Design the shaft of a 1.4 N m servo motor that peaks at 4.2 N m and turns at 3,000 rpm. Positions run rearward from the motor's mounting face. A clamping coupling needs 16 mm k6 from -30 to 0, and an M5 thread in the end for pulling it on. A lip seal runs on 17 mm from 0.4 to 5.4. The front bearing, 17 x 35 x 10, starts at 7 and must hold the shaft both ways. The rear one, 12 x 28 x 8, starts at 70. Between them sit a lamination pack from 26 to 66, with a 16.04 mm bore and a tongue 3 mm wide and 1.2 mm high, and a 2.5 mm ring of 15.96 mm bore at each of its ends. Behind the rear bearing, a sensor magnet's holder has an 8.04 mm socket that ends at 86. The coupling pulls sideways with 250 N at -12.5.

Everything behind the front bearing goes on from the rear, so the diameters step down that way: 21, 16, 12 and 8 mm. The shaft is turned from C45 and ground on its seats, 116 mm long. Untreated C45, at about 200 HB, is too soft for the lip seal, which would wear a groove in it and leak. Under the lip, the 17 mm seat is therefore induction-hardened to at least 45 HRC after turning. Grinding comes last, as it also takes off the scale and any warping that the heat leaves.

A 21 mm collar from 17 to 23.5 mm does two jobs. The front bearing rests against its front, and the first ring against its back, which sets the pack at 26. A groove of 16.2 mm diameter ahead of the bearing takes a retaining ring, so the bearing holds both ways. Both journals are 0.01 mm over size for a light press.

A keyway 3.1 mm wide runs out at the rear shoulder, so that the pack's tongue slides in. The coupling end stays plain, as it is clamped.

Bending is greatest at the front bearing's middle: 250 x 24.5 = 6,125 N mm on a 17 mm section, or 13 MPa. Even tripled for the notch of the ring's groove, that is low for C45.

The part in FreeCAD (millimetres):

```python
"""Long shaft."""

import math
import FreeCAD as App
import Part
from FreeCAD import Vector

LONG_STACK = 40
LONG_SHAFT = 30
SHAFT_D, SHAFT_THREAD, SHAFT_TAP, SHAFT_SINK = 16, 5, 12.5, 3.3
FRONT_BEARING, REAR_BEARING = (17, 35, 10), (12, 28, 8)  # sealed 6003 and 6001, the rear one
JOURNAL_PRESS = 0.01
BEARING_AT = 7
SHAFT_CLIP_GROOVE = (16.2, 1.1)
STACK_FROM = 26
STACK_TO_SEAM = 5
CORE_KEY = (3, 1.2)
COLLAR_D = 21
BALANCE = (34, 2.5)
REAR_BEARING_AT = -1
STUB_D = 8
STUB_END = 15


def slope(degrees):
    return math.tan(math.radians(degrees))


def spun(corners):
    """Corners (radius, z) revolved about Z."""
    points = [Vector(r, 0, z) for r, z in corners]
    face = Part.Face(Part.makePolygon(points + points[:1]))
    return face.revolve(Vector(0, 0, 0), Vector(0, 0, 1), 360)


def ring(bore, outside, z0, z1):
    return spun([(bore / 2, z0), (outside / 2, z0), (outside / 2, z1), (bore / 2, z1)])


def tapped(thread, depth, z):
    """Blind thread that runs up from z; the drill goes two pitches further."""
    drill, end = (thread - PITCH[thread]) / 2, depth + 2 * PITCH[thread]
    return spun([(0, z), (thread / 2, z), (thread / 2, z + depth), (drill, z + depth), (drill, z + end), (0, z + end + drill * slope(20))])


PITCH = {2.5: 0.45, 3: 0.5, 4: 0.7, 5: 0.8}

BEARING_END = BEARING_AT + FRONT_BEARING[2]


def seam(stack):
    """Where the housing meets the rear shield."""
    return STACK_FROM + stack + STACK_TO_SEAM


def shaft_outline(stack, reach):
    """Corners (radius, z) from the tip to the rear end."""
    rear, tip, journal, stub = seam(stack), SHAFT_D / 2, (FRONT_BEARING[0] + JOURNAL_PRESS) / 2, STUB_D / 2
    collar_end, shoulder, small = STACK_FROM - BALANCE[1], seam(stack) + REAR_BEARING_AT, (REAR_BEARING[0] + JOURNAL_PRESS) / 2
    return [(tip - 1, -reach), (tip, 1 - reach), (tip, 0), (journal - 0.3, 0), (journal, 0.8), (journal, BEARING_END), (COLLAR_D / 2, BEARING_END),
            (COLLAR_D / 2, collar_end), (tip, collar_end), (tip, shoulder - 0.5), (tip - 0.3, shoulder), (small, shoulder), (small, shoulder + REAR_BEARING[2] + 0.5),
            (small - 0.5, shoulder + REAR_BEARING[2] + 1), (stub, shoulder + REAR_BEARING[2] + 1), (stub, rear + STUB_END - 0.5), (stub - 0.3, rear + STUB_END)]


def core_keyway(stack):
    """From, to and width; it is open toward the rear."""
    return STACK_FROM - 2, seam(stack) + REAR_BEARING_AT + 2, CORE_KEY[0] + 0.1


stack = LONG_STACK
reach = LONG_SHAFT

shaft = spun([(0, -reach), *shaft_outline(stack, reach), (0, seam(stack) + STUB_END)])  # under the seal's lip, induction-hardened to at least 45 HRC, then ground
shaft = shaft.cut(ring(SHAFT_CLIP_GROOVE[0], COLLAR_D, BEARING_AT - SHAFT_CLIP_GROOVE[1], BEARING_AT))
shaft = shaft.cut(tapped(SHAFT_THREAD, SHAFT_TAP, -reach))
shaft = shaft.cut(spun([(0, -reach), (SHAFT_SINK, -reach), (0, SHAFT_SINK - reach)]))

start, end, wide = core_keyway(stack)
floor, r = SHAFT_D / 2 - CORE_KEY[1] - 0.2, wide / 2
a, b = Vector(r, floor, start + r), Vector(r, floor, end - r)
c, d = Vector(-r, floor, end - r), Vector(-r, floor, start + r)
slot = Part.Wire([
    Part.LineSegment(a, b).toShape(),
    Part.Arc(b, Vector(0, floor, end), c).toShape(),
    Part.LineSegment(c, d).toShape(),
    Part.Arc(d, Vector(0, floor, start), a).toShape(),
])
shaft = shaft.cut(Part.Face(slot).extrude(Vector(0, COLLAR_D / 2 - floor, 0)))

result = shaft
Part.show(result)
```
